This is the rotating body of a motor roller that drives three belts; one a machine, 400 a year.

Datum is the end where the motor's lead leaves. Bearing ends with 14 mm long spigots of 47.35 mm are pressed in at 0 and at 360 mm. A motor of 42 mm diameter stands still inside. It drives a steel coupler, 46.7 mm across, that is pushed in from one end and fixed by three 4 mm spring pins at 165 mm, evenly spaced round the roller.

Three pulleys with 50.2 mm bores slide on from the ends and are clamped anywhere along the outside. Their collets can close onto 50 ± 0.15 mm.

Peak torque is 4.7 N m, and the belts pull across the roller with up to 450 N in all. It turns at 124 rpm in dry, dusty air.

The pulleys fix the outside at 50 mm and the coupler needs a bore just over 46.7 mm. A steel tube of 50 × 47 mm fits both, and its ±0.15 mm outside can stay as drawn, because the collets take up the difference. Only the ends are turned.

Each end has a seat of 47.3 mm, 15 mm deep, so the spigot is pressed in with 0.05 mm of interference and does not bottom. Wall thickness there is still 1.35 mm.

If all 450 N acted at mid-length, bending would be 450 × 360 / 4 = 40 N m, or 15 MPa in the 1.5 mm wall. The torque puts about 63 N on each pin at the tube's skin. The three pin holes are reamed through tube and coupler together, so all pins share the load. Zinc keeps rust off, with the fits masked.

CAD program (CadQuery, mm):

```python
"""Roller tube."""

import cadquery as cq

BEARINGS = {"626": (6, 19, 6, 10.2), "6900": (10, 22, 6, 13.8), "6001": (12, 28, 8, 17.1), "6002": (15, 32, 9, 20.4), "6805": (25, 37, 7, 28.8)}  # bore, outside, width, inner ring
CAN_LENGTH = 60
SHIELD_FLANGE = 3.5
MOTOR_LENGTH = CAN_LENGTH + 2 * SHIELD_FLANGE
CAP_LENGTH = 18
CAP_BOSS = (24, 5)
ROLLER_CAP_LENGTH = CAP_LENGTH + CAP_BOSS[1]
BELT_REDUCER_LENGTH = 45
TUBE_D, TUBE_BORE, TUBE_SEAT, TUBE_LENGTH = 50, 47, 47.3, 360
END_FLANGE = 2
END_LENGTH = 16
END_BEARING = 4
IDLE_END_X = 187
CABLE_END_X = IDLE_END_X - TUBE_LENGTH - 2 * END_FLANGE
COUPLER_PIN, COUPLER_PIN_Z, COUPLER_PIN_ANGLES = (4, 16), 11, (30, 150, 270)  # reamed through tube and coupler together
CABLE_COLLAR = (18, 5)
ROLLER_CAP_X = CABLE_END_X + END_BEARING + BEARINGS["6002"][2] + CABLE_COLLAR[1]
ROLLER_MOTOR_X = ROLLER_CAP_X + ROLLER_CAP_LENGTH + MOTOR_LENGTH
COUPLER_X = ROLLER_MOTOR_X + BELT_REDUCER_LENGTH + 3

SEAT_DEPTH = END_LENGTH - END_FLANGE + 1
TUBE_SECTION = [(TUBE_SEAT, 0), (TUBE_D, 0), (TUBE_D, TUBE_LENGTH), (TUBE_SEAT, TUBE_LENGTH), (TUBE_SEAT, TUBE_LENGTH - SEAT_DEPTH), (TUBE_BORE, TUBE_LENGTH - SEAT_DEPTH - 0.5),
                (TUBE_BORE, SEAT_DEPTH + 0.5), (TUBE_SEAT, SEAT_DEPTH)]  # (diameter, z)
TUBE_PIN_Z = COUPLER_X + COUPLER_PIN_Z - CABLE_END_X - END_FLANGE


def make_roller_tube():
    tube = (
        cq.Workplane("XZ")
        .polyline([(d / 2, z) for d, z in TUBE_SECTION])
        .close()
        .revolve(360, (0, 0), (0, 1))
        .faces("<Z or >Z")
        .edges()
        .chamfer(0.3)
    )
    # one hole per pin, from the axis out through the wall
    pin = cq.Workplane("YZ", origin=(0, 0, TUBE_PIN_Z)).circle(COUPLER_PIN[0] / 2).extrude(TUBE_D)
    for a in COUPLER_PIN_ANGLES:
        tube = tube.cut(pin.rotate((0, 0, 0), (0, 0, 1), a))
    return tube


result = make_roller_tube()
```
